The front of a small quadcopter's fuselage needs a removable top. Take X from the craft's middle toward the tail, and heights from the ground.

It sits on the lower body along a crease that runs through X -56 at height 34, X -28 at 19.5 and X -12.5 at 26. Ribs of the lower body stand 2 mm above the crease, 1.1 mm inside the outer skin. Two 1.7 mm tapping screws come up at X -29.5, 14 mm each side of centre, through towers that end at height 35.

The rear shell meets it on a line from the roof at X -24 down to the crease at X -12.5. A tongue of that shell, 22 mm wide and with its top at height 42.7, reaches 2 mm forward under the roof and must be held down. The nose, at X -57.6 and leaning 3 degrees, takes a six-sided grille of 35 x 12 mm, from height 31.7 to 43.7 and so partly in the lower body, with a diffuser whose back lies 2.6 mm behind the nose face. Indoor use; 100,000 a year.

This is a cover, so it is a 1 mm ABS moulding with a gently arched roof. The nose wall is 1.6 mm thick, because it frames the grille; the opening leaves 0.1 mm round the grille, growing to 0.2 mm at the crease.

Two bosses, 3.6 mm across at their ends, hang from the roof onto the towers and take the screws from below, so no screw head shows on top. The same screws hold the roof 0.1 mm above the rear shell's tongue, which can rise no further and needs no screw of its own at the seam. A 0.2 mm gap there keeps the two shells from fighting each other.

Along the crease the 1 mm wall drops outside the lower body's ribs with 0.1 mm to spare, and that locates it sideways. Two thin ribs behind the nose stop 0.1 mm short of the diffuser's top edge and keep it against its frame. The sides lean in 15 degrees, so they leave the mould easily. Two details depart from their neighbours' shape to do the same. If the fronts of the diffuser's ribs leaned with the nose, they would be undercut by 0.1 mm, so they keep their place at the roof but slope 0.6 degrees toward the tail on the way down, which leaves 0.2 mm to the diffuser at their lower ends. If the opening followed the grille all the way, it would close in by 0.13 mm a side below height 34.6, so its sides run straight down from there to the crease.

The model, in FreeCAD:

```python
"""Front shell."""

import math
import FreeCAD as App
import Part
from FreeCAD import Vector

SIDES = (1, -1)
WALL, THIN, DRAFT = 1.0, 0.95, 0.6
BIG = dict(pilot=1.3, boss=3.6)
SIDE_PLAN, SIDE_Z, SIDE_LEAN = ((-58, 21.4), (-20, 22.7), (48, 18.5)), 26, 15
ROOF, SHOULDER_R = ((-58, 45.3), (-8, 42.8), (48, 37.6)), 1.3
NOSE_X, NOSE_Z, NOSE_LEAN, NOSE_BEVEL, NOSE_WALL = -57.6, 34, 3, (1.1, 1.6), 1.6
TAIL_X, TAIL_Z = 47.3, 24.5
CREASE = ((-56, NOSE_Z), (-28, 19.5), (-12.5, 26), (TAIL_X, TAIL_Z))
SEAM_X = -24
SEAM_GAP = 0.2
SEAM_TONGUE_Y = 11
TOWER_X, TOWER_Y, TOWER_Z = -29.5, 14, 35
OPENING_HALF = ((17.35, -2.3), (17.35, 0.75), (14.9, 9.7))  # follows the grille down to its widest point, then runs straight down
GRILLE_R = 1.2
PLAY = 0.1


def sin(a):
    return math.sin(math.radians(a))


def cos(a):
    return math.cos(math.radians(a))


def tan(a):
    return math.tan(math.radians(a))


def on_arc(points, x, inset=0):
    """Height at x of the arch through three points, its radius reduced by the inset."""
    circle = Part.Circle(*(Vector(u, v, 0) for u, v in points))
    return circle.Center.y + math.sqrt((circle.Radius - inset) ** 2 - (x - circle.Center.x) ** 2)


def half_width(x, z):
    return on_arc(SIDE_PLAN, x) - (z - SIDE_Z) * tan(SIDE_LEAN)


def nose_x(z):
    return NOSE_X + (z - NOSE_Z) * tan(NOSE_LEAN)


def mirrored(points):
    """A half outline and its mirror image about the second axis."""
    return [*points, *((-u, v) for u, v in points[::-1])]


def polygon(points):
    """A flat face with the given corners."""
    return Part.Face(Part.makePolygon([*points, points[0]]))


def block(x0, x1, y0, y1, z0, z1):
    y0, y1 = sorted((y0, y1))
    return Part.makeBox(x1 - x0, y1 - y0, z1 - z0, Vector(x0, y0, z0))


def post(at, d, z0, z1, draft):
    """A boss or hole along Z, d across at z1 and wider at z0 by the draft."""
    long = abs(z1 - z0)
    return Part.makeCone(d / 2 + long * tan(draft), d / 2, long, Vector(*at, z0), Vector(0, 0, z1 - z0))


def beyond(point, normal):
    """All that lies past a plane, on the side its normal points to."""
    box = Part.makeBox(200, 200, 200, Vector(-100, -100, 0))
    box.Placement = App.Placement(point, App.Rotation(Vector(0, 0, 1), normal))
    return box


def facet(points):
    """All that lies outside the plane through three points, seen from the fuselage's middle."""
    a, b, c = (Vector(*p) for p in points)
    normal = (b - a).cross(c - a).normalize()
    return beyond(a, normal if normal.dot(a - Vector(0, 0, NOSE_Z)) > 0 else normal * -1)


NOSE = App.Placement(
    Vector(NOSE_X, 0, NOSE_Z),
    App.Rotation(Vector(0, 1, 0), Vector(sin(NOSE_LEAN), 0, cos(NOSE_LEAN)), Vector(cos(NOSE_LEAN), 0, -sin(NOSE_LEAN)), "ZXY"),
)
SEAM_TOP = Vector(SEAM_X, 0, on_arc(ROOF, SEAM_X))
SEAM_NORMAL = Vector(SEAM_TOP.z - CREASE[2][1], 0, CREASE[2][0] - SEAM_X).normalize()


def nose_bevels():
    across, deep = NOSE_BEVEL
    top = on_arc(ROOF, NOSE_X)
    rim = lambda z, side: (nose_x(z) + deep, side * half_width(NOSE_X + deep, z), z)
    return [facet([(nose_x(top) + deep, 5, top), (nose_x(top) + deep, -5, top), (nose_x(top), 0, top - across)]),
            *(facet([rim(NOSE_Z, side), rim(top, side), (NOSE_X, side * (half_width(NOSE_X + deep, NOSE_Z) - across), NOSE_Z)]) for side in SIDES)]


def upper_skin(inset=0):
    """The front of the fuselage from height 15 up, to be cut at the crease: arched roof, leaning sides, bevelled nose."""
    low, high, ends = 15, 48, (-62, -10, 52)
    sections = []
    for z in (low, high):
        right, left = ([Vector(x, side * (half_width(x, z) - inset / cos(SIDE_LEAN)), z) for x in ends] for side in SIDES)
        sections.append(Part.Wire([
            Part.Arc(*right).toShape(),
            Part.makeLine(right[2], left[2]),
            Part.Arc(*left[::-1]).toShape(),
            Part.makeLine(left[0], right[0]),
        ]))
    skin = Part.makeLoft(sections, True, True)

    deep = NOSE_WALL * inset / WALL
    front = nose_x(on_arc(ROOF, NOSE_X + deep, inset)) + deep / cos(NOSE_LEAN)
    rear = 0  # well behind the seam
    roof = [Vector(x, -30, on_arc(ROOF, x, inset)) for x in (front, (front + rear) / 2, rear)]
    profile = Part.Wire([
        Part.Arc(*roof).toShape(),
        *Part.makePolygon([
            roof[2],
            Vector(rear, -30, low - 3),
            Vector(nose_x(low - 3) + deep / cos(NOSE_LEAN), -30, low - 3),
            roof[0],
        ]).Edges,
    ])
    skin = skin.common(Part.Face(profile).extrude(Vector(0, 60, 0))).Solids[0]
    if not inset:
        shoulders = [e for e in skin.Edges if abs(e.CenterOfMass.y) > 5 and e.CenterOfMass.z > 40]
        skin = skin.makeFillet(SHOULDER_R, shoulders)
        for bevel in nose_bevels():
            skin = skin.cut(bevel)
    return skin


def under_crease():
    """All that lies below the parting of the shells."""
    line = [(-100, NOSE_Z), *CREASE, (100, TAIL_Z), (100, -30), (-100, -30)]
    return polygon([Vector(x, -70, z) for x, z in line]).extrude(Vector(0, 140, 0))


def nose_opening():
    """Room for the grille; it nowhere closes in on the way down, so that it leaves the mould."""
    rim = polygon([Vector(u, v, -1) for u, v in mirrored(OPENING_HALF)]).makeOffset2D(PLAY, join=2)
    room = rim.extrude(Vector(0, 0, NOSE_WALL + 0.05 + 1))
    room = room.makeFillet(GRILLE_R + PLAY, [e for e in room.Edges if e.BoundBox.ZLength > 1])
    return room.transformed(NOSE.toMatrix())


def diffuser_stops(z0, z1):
    """Two ribs that hold the diffuser against the frame of the nose; their fronts fall back by the draft from the roof down."""
    back, roof = NOSE_WALL + WALL + PLAY, z1 - WALL
    ahead = beyond(Vector(nose_x(roof) + back / cos(NOSE_LEAN), 0, roof), Vector(-cos(DRAFT), 0, -sin(DRAFT)))
    return [block(NOSE_X, nose_x(z1) + back + 1.6, side * 7, side * (7 + THIN), z0, z1).cut(ahead) for side in SIDES]


def roof_boss(at, low):
    """A screw boss that hangs from the roof."""
    boss = post(at, BIG["boss"], ROOF[0][1], low, DRAFT).common(upper_skin(WALL / 2))
    return boss.cut(post(at, BIG["pilot"] - 0.1, low, on_arc(ROOF, at[0]) - WALL - 0.1, DRAFT))


def canopy():
    return upper_skin().cut(upper_skin(WALL)).cut(under_crease())


shell = canopy().cut(beyond(SEAM_TOP - SEAM_NORMAL * SEAM_GAP, SEAM_NORMAL))
shell = shell.cut(nose_opening())
shell = shell.cut(block(SEAM_X - SEAM_GAP, SEAM_X + 3, -SEAM_TONGUE_Y - 0.3, SEAM_TONGUE_Y + 0.3, NOSE_Z, ROOF[0][1]))
for side in SIDES:
    shell = shell.fuse(roof_boss((TOWER_X, side * TOWER_Y), TOWER_Z))
for rib in diffuser_stops(ROOF[0][1] - 3, ROOF[0][1]):
    shell = shell.fuse(rib.common(upper_skin(WALL / 2)))

result = shell.removeSplitter()
Part.show(result)
```
